This is the middle stage of a three-stage telescopic camera arm. Distances are from its front end. It slides 1,280 mm inside a tube with an 88 × 108 mm bore, and a 56 × 78 mm tube slides inside it on 26 mm followers. Closed, the outer tube's support roller lies at 126, and at full stroke at least 550 mm must remain between that roller and guides 20 mm behind this tube's rear end. Ropes 2.5 mm thick run beneath it, and stops 4 mm thick sit on its sides at 1,446. A 38 mm long roller collar closes round its front end, and a rope sheave 20 mm wide dips through its top at 69. A tail block fills the rear end, with M5 threads 12 mm from it. Bending reaches 580 N m at the outer roller. It works outdoors; 150 a year.

Length follows from the overlap: 126 + 1,280 + 566 − 20 = 1,952 mm. A constant section that long is an extrusion, in 6061-T6. At 76 × 96 mm it leaves 6 mm all round in the outer bore, enough for the ropes below and the stops at the sides.

The side walls are 4 mm, since they stand on the roller and hold the M4 threads for collar and stops. Top and bottom are 3 mm. The stress is 580,000 / 30,700 = 19 N/mm², so the section serves stiffness.

The front 38 mm is notched, 8 mm deep above and 5 mm below, so that the collar's rollers reach the inner tube. A 40 × 24 mm slot lets the sheave in. Small holes in the sides give keys access to the guides' adjusters. All of this is routed or drilled after sawing.

The part in OpenSCAD (millimetres):

```openscad
// Middle tube. The origin is on the crane's tilt axis, with the arm closed and x toward the rear: the front end is at x = -712, the tube's centre line at z = -29.

$fn = 96;
eps = 0.05;

CLEAR_5 = 5.5;
AXIS_Z = -29;
STROKE = 1280;
OVERRUN = 15;  // the overrun is the buffers' travel
GUIDE_PLAY = 0.3;  // the play to which each pair of guides is set
ECCENTRIC = 1;  // the throw of their eccentrics
// width, height, top and bottom wall, side wall
MIDDLE = [76, 96, 3, 4];
MIDDLE_END = 1240;
INNER_END = 1145;
OUTER_MOUTH_X = -586;
MIDDLE_MOUTH_X = -693;
MIDDLE_MOUTH_LENGTH = 38;
MIDDLE_MOUTH_LOW = -66;
NOTCH_TOP = 8;
NOTCH_LOW = 5;
SIDE_PAD_D = 20;
SIDE_PAD_Z = -8;
COVER_SCREW = 15;
STOP_BLOCK_LENGTH = 30;
PLUG_SCREW_Z = 24;
FOLLOWER_D = 26;
FOLLOWER_STUD = 23;
FOLLOWER_X = 20;
FOLLOWER_STAGGER = 17;
WEB_ROOM = 14.6;
PEG_Z = -23;
KEY_HOLE_D = 6.5;
KEY_HOLE_X = 0;
BUSH_KEY_D = 8.5;
SHEAVE_HUB = 22;
SHEAVE_X = -643;
SHEAVE_BOX = [-674, -614];
JOINT_SCREW = 12;
SIDES = [-1, 1];

width = MIDDLE[0];
height = MIDDLE[1];
wall = MIDDLE[2];
side_wall = MIDDLE[3];
top = AXIS_Z + height / 2;
low = AXIS_Z - height / 2;
mouth_front = MIDDLE_MOUTH_X - MIDDLE_MOUTH_LENGTH / 2;
stop_x = OUTER_MOUTH_X + SIDE_PAD_D / 2 + STROKE + OVERRUN + STOP_BLOCK_LENGTH / 2;

// The rings run on the host's top and bottom walls; in the narrow web their studs pass each other.
web_half = width / 2 - side_wall - WEB_ROOM;
follower_height = (height - FOLLOWER_D - GUIDE_PLAY) / 2 - wall;
far = web_half < FOLLOWER_STUD ? FOLLOWER_STAGGER : 0;


// Holes through the side walls, at points (x, z).
module bore(points, d, sides = SIDES) {
    for (s = sides, p = points)
        translate([p[0], s * width / 2, p[1]])
            rotate([s * 90, 0, 0])
                translate([0, 0, -eps])
                    cylinder(d = d, h = side_wall + 2 * eps);
}


module box_section() {
    difference() {
        offset(r = wall)
            square([width - 2 * wall, height - 2 * wall], center = true);
        square([width - 2 * side_wall, height - 2 * wall], center = true);
    }
}


module tube_length(front, rear) {
    translate([front, 0, AXIS_Z])
        rotate([90, 0, 90])
            linear_extrude(rear - front)
                box_section();
}


// Notches for the rollers, and holes for the collar.
module cut_mouth() {
    edge = MIDDLE_MOUTH_LENGTH / 2 - 6;
    for (notch = [[top - NOTCH_TOP, NOTCH_TOP + 1], [low - 1, NOTCH_LOW + 1]])
        translate([mouth_front - 1, -width / 2 - 1, notch[0]])
            cube([MIDDLE_MOUTH_LENGTH + 1, width + 2, notch[1]]);
    bore([for (i = SIDES, j = SIDES) [MIDDLE_MOUTH_X + i * COVER_SCREW, SIDE_PAD_Z + j * COVER_SCREW]], 4);
    bore([for (i = SIDES) [MIDDLE_MOUTH_X + i * edge, MIDDLE_MOUTH_LOW]], 4);
    bore([[MIDDLE_MOUTH_X, SIDE_PAD_Z]], SIDE_PAD_D + 0.5);
}


module sheave_cuts() {
    translate([0, 0, top - wall - eps])
        linear_extrude(wall + 2 * eps) {
            // for the sheave
            translate([SHEAVE_X, 0])
                offset(r = 4)
                    square([40 - 2 * 4, SHEAVE_HUB + 2 - 2 * 4], center = true);
            for (x = [SHEAVE_BOX[0] + 7, SHEAVE_BOX[1] - 7], s = SIDES)
                translate([x, s * 17.5])
                    circle(d = 3);
        }
}


// On a wall, in line with the lower followers' eccentric bushes while the arm is closed.
module bush_keys() {
    x = INNER_END + FOLLOWER_X - ECCENTRIC;
    z = AXIS_Z - follower_height;
    bore([[x, z]], BUSH_KEY_D, [-1]);
    bore([[x + far, z]], BUSH_KEY_D, [1]);
}


module middle_tube() {
    difference() {
        tube_length(mouth_front, MIDDLE_END);
        cut_mouth();
        sheave_cuts();
        bore([for (s = SIDES) [stop_x + s * 8, SIDE_PAD_Z]], 4);  // stop screws
        bore([for (s = SIDES) [MIDDLE_END - JOINT_SCREW, AXIS_Z + s * PLUG_SCREW_Z]], CLEAR_5);  // plug screws
        bore([[KEY_HOLE_X, PEG_Z]], KEY_HOLE_D, [1]);  // to set the inner tube's pegs
        bush_keys();
    }
}


middle_tube();
```
